- Moves a small switch cam along a channel under a gripper jaw when the user turns it, and stays put lengthwise itself.
- Datum: the outer face of a fixed holder at the channel's inner end.
- The holder has a slot open to one side: 3.2 mm wide through the first 1.5 mm, then a wider notch, 2 mm long and open over the holder's full height of 5.8 mm.
- The channel's side wall is 3.2 mm from the spindle's axis.
- The cam has an M4 thread 6 mm long, and travels from 0.6 to 24.1 mm ahead of the datum, ends included.
- The jaw ends at 25.3 mm. The spindle may not stand out there, and the key comes from that side.
- Hand torque only; dust and grease.
- 1,200 a year.

The spindle has to drop into the holder sideways and then hold both ways. A head 5 mm across and 1.9 long lies in the 2 mm notch, with 0.1 mm of end play. A 3 mm neck, 2 mm long, passes the 3.2 mm slot.

The M4 thread starts right after the neck and runs to the end, so the cam can use the whole channel. At 28 mm overall the spindle ends 0.75 mm inside the jaw. A 2 mm hexagon, 2.5 deep, takes the key.

It is turned from 11SMnPb30, which threads cleanly, and is then zinc plated. So thin a bar would bend under the tool, so it runs on a tailstock. The 2.6 mm centre for that stays as the lead-in of the hexagon, which is broached last. It is sunk at 60°, and so 0.52 mm deep, to match the tailstock's own centre; in a plain 90° sink, 0.3 deep, that would bear only on the inner edge.

The model, in build123d:

```python
"""Setting spindle. z = 0 is the end of its head, 3.45 mm behind the holder's outer face; z runs toward the key's end."""

from math import radians, tan
from build123d import *

DRILL_POINT = 140
CENTRE_ANGLE = 60  # as the tailstock's centre
REAM_RUN_OUT = 1
SPINDLE_THREAD = 4
SPINDLE_L = 28
SPINDLE_KEY = 2
SPINDLE_KEY_DEPTH = 2.5
SPINDLE_HEAD_D, SPINDLE_HEAD_L, SPINDLE_NECK_D, SPINDLE_NECK_L, SPINDLE_CENTRE_D = 5, 1.9, 3, 2, 2.6
DOWN = (Align.CENTER, Align.CENTER, Align.MAX)


def pocket(d, depth):
    Cylinder(d / 2, depth, align=DOWN, mode=Mode.SUBTRACT)


def countersink(outer_d, inner_d, angle=90):
    Cone(inner_d / 2, outer_d / 2, (outer_d - inner_d) / 2 / tan(radians(angle / 2)), align=DOWN, mode=Mode.SUBTRACT)


def drilled(d, depth):
    pocket(d, depth)
    with Locations((0, 0, -depth)):
        Cone(0, d / 2, d / 2 / tan(radians(DRILL_POINT / 2)), align=DOWN, mode=Mode.SUBTRACT)


def hex_socket(key, depth):
    with BuildSketch(Plane.XY, mode=Mode.PRIVATE) as hexagon:
        RegularPolygon(key / 2, 6, major_radius=False)
    return Solid.extrude(hexagon.face(), (0, 0, -depth))


def half_section(points):
    """A turned outline, as (radius, z)."""
    with BuildSketch(Plane.XZ, mode=Mode.PRIVATE) as outline:
        Polygon(*points, align=None)
    return outline.sketch


head, neck, thread, start = SPINDLE_HEAD_D / 2, SPINDLE_NECK_D / 2, SPINDLE_THREAD / 2, SPINDLE_HEAD_L + SPINDLE_NECK_L
with BuildPart() as spindle:
    revolve(half_section([(0, 0), (head, 0), (head, SPINDLE_HEAD_L), (neck, SPINDLE_HEAD_L), (neck, start), (thread, start),
                          (thread, SPINDLE_L - thread + neck), (neck, SPINDLE_L), (0, SPINDLE_L)]), Axis.Z)
    with Locations((0, 0, SPINDLE_L)):
        drilled(SPINDLE_KEY, SPINDLE_KEY_DEPTH + REAM_RUN_OUT)
        countersink(SPINDLE_CENTRE_D, SPINDLE_KEY, CENTRE_ANGLE)
        add(hex_socket(SPINDLE_KEY, SPINDLE_KEY_DEPTH), mode=Mode.SUBTRACT)

result = spindle.part
```
